This cover closes the lower left front of a cabinet, beside a column that carries a turning magazine. Datum: the magazine's axis on the bench, x to the right, y to the back, z up.

- Cabinet's left panel: outer face at x = -190, front edge at y = 142.5. The cover continues it flush.
- Column: flank at x = -53.5.
- A pillar, 12 mm in diameter, stands inside the cabinet at (-178, 130), z = 15 to 239.
- A shelf, z = 143 to 144.5, is joined to the cover's inner face along a straight edge from (-188.5, 75.6) to (-53.6, 38.4).
- Above the shelf, a curved wall round the magazine takes all the room in front of y = 77.
- A deck lies at z = 239. Leave at least 8 mm over the bench.
- A bracket 20 mm wide is joined to the inner face at y = 100, z = 15 to 37.
- Load: a push by hand. Visible, wiped with wet cloths. 300 a year.

Two flat faces meet at one corner, so a single sheet with one fold does it: 1.5 mm mild steel, laser-cut, bent by 75 degrees with a 1.5 mm inner radius. That thickness matches the shelf it is welded to and stays stiff between shelf and bracket.

The rear leg runs along x = -190 from y = 142 to the corner at 74.5, which leaves a 0.5 mm joint to the left panel. The front leg slants to x = -54.4 at the column, and its inner face lies on the shelf's edge for the weld. The leg's inner edge reaches x = -54.1, 0.6 mm from the column; a leg 0.4 mm longer would leave only 0.2 mm, which coat and bending scatter use up. A sharp corner of the shelf would run 0.4 mm into the fold's inner radius, so the shelf's designer is asked to round it by 2 mm.

The sheet stands from z = 10.5 to 236.5, clear of bench and deck. Above the shelf's top, everything in front of y = 78.5 is cut away for the curved wall. Only a strip of the rear leg rises to full height. That cut is made in the flat, before folding. This strip is not stiff enough by itself: it is joined to nothing for 92 mm above the shelf. Even if it were clamped at the shelf's height, a push of 50 N at its top would bend it by some 3.5 mm (50 x 92³ / (3 x 210 000 x 17.9)); but the shelf meets only the front leg, and the rear leg below is held by fold and bracket alone, so the strip bends further. After coating, it therefore gets a rubber pad 4 mm thick and 15 mm square, glued inside at y = 130, z = 225. The pillar stands 4.5 mm behind the sheet, so the pad bears on it after 0.5 mm; the strip's top moves some 0.6 mm there, and what the rubber gives. The pad helps less at the strip's front edge: pushed there, the strip bends by 0.8 mm before it lies against the curved wall, which then shares the load.

Its edges are broken by 0.25 mm on both sides, because hands touch them and paint thins on a sharp edge. It is powder coated after welding.

CAD program (CadQuery, mm):

```python
"""Wing."""

import cadquery as cq

X_LEFT = -190
Y_SEAM = 142
Z_HEM = 10.5
Z_LOWER = 236.5
Z_UPPER = 239
T_FRONT = 1.5
EDGE_BREAK = 0.25  # brushed onto the cut edges of the outer sheets before they are coated
WEB_X = 53
Z_SHELF = 143  # its underside
WING_PLAN = [(X_LEFT, Y_SEAM), (X_LEFT, 74.5), (-WEB_X - 1.4, 37.1)]  # its end leaves 0.6 to the column, for coat and bending scatter


def beside(points, gap):
    """The polyline that runs gap to the left of points."""
    ways = [(cq.Vector(*b) - cq.Vector(*a)).normalized() for a, b in zip(points, points[1:])]
    normals = [cq.Vector(-w.y, w.x) for w in ways]
    mitres = [(a + b) * (1 / (1 + a.dot(b))) for a, b in zip(normals[:1] + normals, normals + normals[-1:])]
    return [(x + gap * m.x, y + gap * m.y) for (x, y), m in zip(points, mitres)]


def is_rim(edge):
    """True for the outline of the sheet's two skins, not for the bend lines or the edges across the thickness."""
    across = edge.Length() < T_FRONT + 0.1
    bend_line = edge.Length() > 100 and abs(edge.Center().y - WING_PLAN[1][1]) < 3
    return not across and not bend_line


inside = beside(WING_PLAN, T_FRONT)
z_mid = (Z_HEM + Z_LOWER) / 2

wing = (
    cq.Workplane("XY", origin=(0, 0, Z_HEM))
    .polyline(WING_PLAN + inside[::-1])
    .close()
    .extrude(Z_LOWER - Z_HEM)
    .edges(cq.selectors.NearestToPointSelector((*WING_PLAN[1], z_mid)))
    .fillet(2 * T_FRONT)
    .edges(cq.selectors.NearestToPointSelector((*inside[1], z_mid)))
    .fillet(T_FRONT)
)

# for the magazine
wing = wing.cut(
    cq.Workplane("XY", origin=(X_LEFT - 1, 0, Z_SHELF + T_FRONT))
    .box(1 - X_LEFT, WING_PLAN[1][1] + 4, Z_UPPER - Z_SHELF - T_FRONT, centered=False)
)

# Breaks the outline of the sheet on both sides
wing = wing.edges().filter(is_rim).chamfer(EDGE_BREAK)

result = wing  # after coating, a rubber pad 4 thick is glued inside at y = 130, z = 225, to bear on the pillar
```
